Each front wheel of a tracked pool robot turns on a fixed pin that stands out from a plastic side frame.

- Datum: the frame's outer face, outward positive.
- Frame: a 9.96 mm hole, 18.5 mm deep; the pin must neither turn nor pull out.
- Wheel: from 2.25 to 36.25 mm, on two plastic bushes with 12.2 mm bores.
- Side cover: rests on the pin's end at 36.5 mm, and is held there by an M4 x 10 screw through a 2.5 mm wall.
- Load: 150 N across the pin at 23.5 mm, when the full robot is set down on one corner.
- Wheel speed 27 rpm, in chlorinated or salt water with sand.
- The wheel must not rub on the frame.
- 60,000 a year.

Salt water and plastic bushes ask for smooth 316 stainless. At 60,000 a year, heading from wire wastes far less steel than turning a 15 mm bar down. Only the knurl and the threaded hole are left to add.

The shank is 10 mm across and 18.5 mm long, and its straight knurl, rolled to 10.4 mm across, bites 0.22 mm deep into the frame all round. A plain shank would be only 0.04 mm larger than the hole, which the tolerance of a moulded hole can use up, so the pin could turn or pull out. The knurl ends 1.5 mm inside the frame's face, to leave room for the rolling dies. A collar, 15 mm across and 2 mm thick, stops it at the face and keeps the wheel off the frame. Beyond that the journal is 12 mm, with 0.2 mm of play in the bushes. It ends at 36.5 mm, so the 34 mm wheel has 0.5 mm of end play.

Bending is worst in the shank near the frame's face: 150 N x 23.5 mm on a 10 mm section gives 36 MPa at the face, and 150 N x 25 mm gives 43 MPa at the roots of the knurl, 1.5 mm further in and some 9.6 mm across, which is low for this steel. The M4 thread is 11 mm deep, and the screw reaches 7.5 mm into it.

The part in build123d (millimetres):

```python
"""Stub axle. Knurled into the side frame, tapped M4 for the side cover.
z points outward, and the frame's outer face lies at z = 158.5."""

from build123d import *

PLAY = 0.25  # between moulded faces that move
FRAME_OUT = 158.5
JOURNAL = 12
BUSH_FLANGE = 2
THRUST = FRAME_OUT + BUSH_FLANGE + PLAY  # where the wheel begins
AXLE_END, AXLE_SHANK, AXLE_FOOT, AXLE_THREAD, AXLE_HOLE = 195, 10, 140, 11, 14
KNURL_D, KNURL_ROOT, KNURL_RIDGES, KNURL_TOP = 10.4, 9.6, 40, 157  # straight, rolled on the 10 mm shank; bites into the frame's 9.96 mm hole


def axle_profile():
    r, shank, crest = JOURNAL / 2, AXLE_SHANK / 2, KNURL_D / 2
    return [(0, AXLE_FOOT), (shank - 0.6, AXLE_FOOT), (crest, AXLE_FOOT + 2), (crest, KNURL_TOP - 0.4), (shank, KNURL_TOP), (shank, FRAME_OUT), (r + 1.5, FRAME_OUT), (r + 1.5, THRUST - PLAY), (r, THRUST - PLAY),
            (r, AXLE_END - 0.5), (r - 0.5, AXLE_END), (0, AXLE_END)]


with BuildPart() as axle:
    with BuildSketch(Plane.XZ):
        Polygon(*axle_profile(), align=None)
    revolve(axis=Axis.Z)
    with BuildSketch(Plane.XY.offset(AXLE_FOOT)):  # the grooves between the knurl's ridges
        with PolarLocations(KNURL_ROOT / 2, KNURL_RIDGES, 180 / KNURL_RIDGES):
            Polygon((0, 0), (0.42, -0.4), (0.42, 0.4), align=None)
    extrude(amount=KNURL_TOP - 0.2 - AXLE_FOOT, mode=Mode.SUBTRACT)
    with Locations((0, 0, AXLE_END)):
        CounterSinkHole(2, 2.2, AXLE_THREAD, 90)
        Hole(1.65, AXLE_HOLE)

result = axle.part
```
